Please draw the last gear in a shuttle's two-stage travel gearbox. It drives a 20 mm through shaft by a 6 mm wide key, 25 mm long. Measure z from the box's outer face on the motor side.

It runs in two 6006 bearings (30 mm bore) at z = 9 to 22 and 56 to 69. A parallel layshaft lies 52 mm away. Its pinion has 17 teeth of module 2 with a shift of +0.5, at z = 39 to 55. Its larger gear, 69 mm in diameter, fills z = 23 to 39.

The layshaft is already in place, with a 32 mm bearing on its end at z = 56 to 65, when your gear slides in from that side. Peak torque is 63 N m, at up to 530 rpm, in grease. One per machine makes 200 a year.

Centres of 52 mm at module 2 leave 35 teeth beside the pinion's 17, with a shift of -0.5 to match. The tips would then be 72 mm across and just touch the layshaft's bearing on the way in. Topping them to 71.5 mm gives 0.25 mm of clearance.

The hub is bound just as tightly. The layshaft's large gear comes within 17.5 mm of the axis, so the hub is 34 mm in diameter and clears it by 0.5 mm. The teeth start at z = 40, 1 mm past that gear, and are 15 mm wide. At 63 N m they carry 1.8 kN, roughly 200 MPa at the root, which case-hardened 16MnCr5 bears easily.

Both bearing journals belong to the gear, so the through shaft can be pushed in afterwards. The keyway is broached over the full 60 mm. It leaves only 1.9 mm of wall under the bearings, enough here because their rings support it.

The model, in CadQuery:

```python
"""Output gear."""

import math
import cadquery as cq

MODULE = 2
BACKLASH = 0.12
SHAFT_D = 20
OUT_TEETH = 35
LAY_SHIFT = 0.5
SPLITTER_WALL = 22
SPLITTER_T = 56
SECOND_STAGE = (40, 55)
OUT_TOPPING = 0.5  # off the output gear's tip diameter, so that it goes in past the layshaft's bearing
BEARINGS = {"6002": (15, 32, 9), "6804": (20, 32, 7), "6204": (20, 47, 14), "3205": (25, 52, 20.6), "6006": (30, 55, 13), "6207": (35, 72, 17)}
KEYS = {14: (5, 5, 3), 16: (5, 5, 3), 20: (6, 6, 3.5), 30: (8, 7, 4)}
SEAT = 0.012


def keyway(d, start, end):
    """In a hub, toward +X."""
    width, height, depth = KEYS[d]
    return cq.Workplane(origin=(0, 0, start)).box(d / 2 + height - depth + 0.3, width, end - start, centered=(False, True, False))


def gear_outline(module, teeth, shift=0):
    """Involute teeth of 20 degrees, a little wider at the root; the first stands on +X."""
    pressure, pitch_r = math.radians(20), module * teeth / 2
    base, tip, root = pitch_r * math.cos(pressure), pitch_r + module * (1 + shift), pitch_r - module * (1.25 - shift)
    involute = lambda a: math.tan(a) - a
    half = (math.pi * module / 2 + 2 * shift * module * math.tan(pressure) - BACKLASH) / (2 * pitch_r) + involute(pressure)
    foot, step = max(base, root), 2 * math.pi / teeth
    middle = 0.55 * foot + 0.45 * tip
    polar = lambda r, a: (r * math.cos(a), r * math.sin(a))
    flank = lambda r, k, side: polar(r, k * step + side * (half - involute(math.acos(min(base / r, 1))) + 0.07 * module / r * (r < base)))
    sketch = cq.Workplane().moveTo(*flank(root, 0, -1))
    for k in range(teeth):
        if root < base:
            sketch = sketch.lineTo(*flank(base, k, -1))
        sketch = (
            sketch.threePointArc(flank(middle, k, -1), flank(tip, k, -1))
            .threePointArc(polar(tip, k * step), flank(tip, k, 1))
            .threePointArc(flank(middle, k, 1), flank(foot, k, 1))
        )
        if root < base:
            sketch = sketch.lineTo(*flank(root, k, 1))
        sketch = sketch.threePointArc(polar(root, (k + 0.5) * step), flank(root, k + 1, -1))
    return sketch.close()


def tooth_gaps(module, teeth, start, end, shift=0):
    """The gaps, out of a blank of the tip diameter."""
    ring = cq.Workplane().circle(module * (teeth / 2 + 3)).extrude(end - start)
    return ring.cut(gear_outline(module, teeth, shift).extrude(end - start)).translate((0, 0, start))


def tip_d(module, teeth, shift=0):
    return module * (teeth + 2 + 2 * shift)


d, _, width = BEARINGS["6006"]
start, end = SPLITTER_WALL - width, SPLITTER_T + width
bore_r, seat_r, hub_r = SHAFT_D / 2, (d + SEAT) / 2, 34 / 2
tip_r = (tip_d(MODULE, OUT_TEETH, -LAY_SHIFT) - OUT_TOPPING) / 2
low, high = SECOND_STAGE
lead = 0.3

# The section of the turned blank, with a lead-in at its outer edges
section = [
    (bore_r + lead, start),
    (seat_r - lead, start),
    (seat_r, start + lead),
    (seat_r, SPLITTER_WALL),
    (hub_r - lead, SPLITTER_WALL),
    (hub_r, SPLITTER_WALL + lead),
    (hub_r, low),
    (tip_r - lead, low),
    (tip_r, low + lead),
    (tip_r, high - lead),
    (tip_r - lead, high),
    (hub_r, high),
    (hub_r, SPLITTER_T - lead),
    (hub_r - lead, SPLITTER_T),
    (seat_r, SPLITTER_T),
    (seat_r, end - lead),
    (seat_r - lead, end),
    (bore_r + lead, end),
    (bore_r, end - lead),
    (bore_r, start + lead),
]

gear = (
    cq.Workplane("XZ")
    .polyline(section)
    .close()
    .revolve(360, (0, 0, 0), (0, 1, 0))
    .cut(tooth_gaps(MODULE, OUT_TEETH, *SECOND_STAGE, -LAY_SHIFT))
    .cut(keyway(SHAFT_D, start, end))
)

result = gear
```
